- Stands an upright hand slide on the end of a tractor's chassis, beyond its edge.
- Datum: the slide's screw axis; x points over the chassis.
- Slide housing on top: x −17 to 10, y ±31.5, with M4 threads in its end at x −11.5 and 4.5, y ±26.
- Two 8 mm guide bars at y ±13.5 stand 2 mm out of the housing's end and must be located.
- The slide's moving block comes down on this part as its lower stop.
- Chassis deck: begins at x 19, ends at y 29.5, M5 threads at x 34 and 89, y ±12.
- Handle on the deck from x 135.
- Guide arm on the chassis' end face, x 14 to 19: slides along y, 2.5 mm under this part, and its upright leg stops against this part's edge at y 31.5.
- Load: 60 N down and a tipping moment of 9 N m about x, from a torch held out to the side.
- Spatter and dust. Quantity: 300 a year.

The tipping moment twists the plate where it leaves the chassis. In 5 mm steel at its narrower width of 51 mm that is 3 × 9,000 / (51 × 25) = 21 MPa, and the free length is only 9 mm, so the slide stays upright. Mild steel is stiffer than aluminium of the same thickness and takes the knocks of the block.

The outline follows its neighbours: 63 mm wide under the housing, then 51 mm along the deck, 116 mm long in all. That puts the far screws 70 mm inside the chassis' edge.

The blank is laser-cut. The screw holes and the two bar seats are then machined in one set-up, because the seats decide whether the bars stand parallel. They are 8.03 mm across and 2 mm deep, which leaves a thin gap for retaining compound. The housing is screwed on from below, beyond the chassis' edge. The surface is blackened.

The model, in OpenSCAD:

```openscad
// Slide foot.

$fn = 96;

eps = 0.01;
SIDES = [-1, 1];
CLEARANCE_M4 = 4.5;
CLEARANCE_M5 = 5.5;
BOND = 0.03;

PLATE_T = 5;
SLIDE_BACK = -17;
SLIDE_W = 63;
SLIDE_R = 2;
SLIDE_SCREWS = [for (x = [-11.5, 4.5], s = SIDES) [x, s * 26]];
BAR_D = 8;
BAR_AT = 13.5;
BAR_IN_END = 2;
BAR_SEAT = BAR_D + BOND;
BAR_LEAD = 0.3;
BAR_ENDS = [for (s = SIDES) [0, s * BAR_AT]];
// Corners (x, y, radius)
FOOT_HALF = [[SLIDE_BACK, SLIDE_W / 2, SLIDE_R], [16, SLIDE_W / 2, 2], [21, 25.5, 3], [99, 25.5, 3]];
FOOT_SCREWS = [for (x = [34, 89], s = SIDES) [x, s * 12]];

function xy(p) = [p[0], p[1]];
function unit(v) = v / norm(v);

// The arc of radius r that rounds corner p between its neighbours a and b.
function corner_arc(a, p, b, r) =
    let (
        u = unit(a - p),
        v = unit(b - p),
        half = acos(u * v) / 2,
        centre = p + unit(u + v) * r / sin(half),
        start = p + u * r / tan(half) - centre,
        from = atan2(start[1], start[0]),
        sweep = (180 - 2 * half) * sign(cross(p - a, b - p)),
        steps = ceil($fn * abs(sweep) / 360)
    )
    [for (i = [0 : steps]) centre + r * [cos(from + sweep * i / steps), sin(from + sweep * i / steps)]];

// A polygon of corners (x, y, radius).
module outline(corners) {
    n = len(corners);
    polygon([
        for (i = [0 : n - 1])
            each corner_arc(xy(corners[(i + n - 1) % n]), xy(corners[i]), xy(corners[(i + 1) % n]), corners[i][2])
    ]);
}

module drilled(d, points) {
    for (at = points)
        translate([at[0], at[1], -PLATE_T - eps])
            cylinder(d = d, h = PLATE_T + 2 * eps);
}

// Flat-floored bores with a chamfered mouth.
module recessed(d, points, depth, lead) {
    for (at = points)
        translate(at) {
            translate([0, 0, -depth])
                cylinder(d = d, h = depth + eps);
            translate([0, 0, -lead])
                cylinder(r1 = d / 2, r2 = d / 2 + lead + eps, h = lead + eps);
        }
}

module foot() {
    difference() {
        translate([0, 0, -PLATE_T])
            linear_extrude(PLATE_T)
                outline([
                    for (c = FOOT_HALF) [c[0], -c[1], c[2]],
                    for (i = [len(FOOT_HALF) - 1 : -1 : 0]) FOOT_HALF[i]
                ]);
        drilled(CLEARANCE_M4, SLIDE_SCREWS);
        drilled(CLEARANCE_M5, FOOT_SCREWS);
        recessed(BAR_SEAT, BAR_ENDS, BAR_IN_END, BAR_LEAD);
    }
}

foot();
```
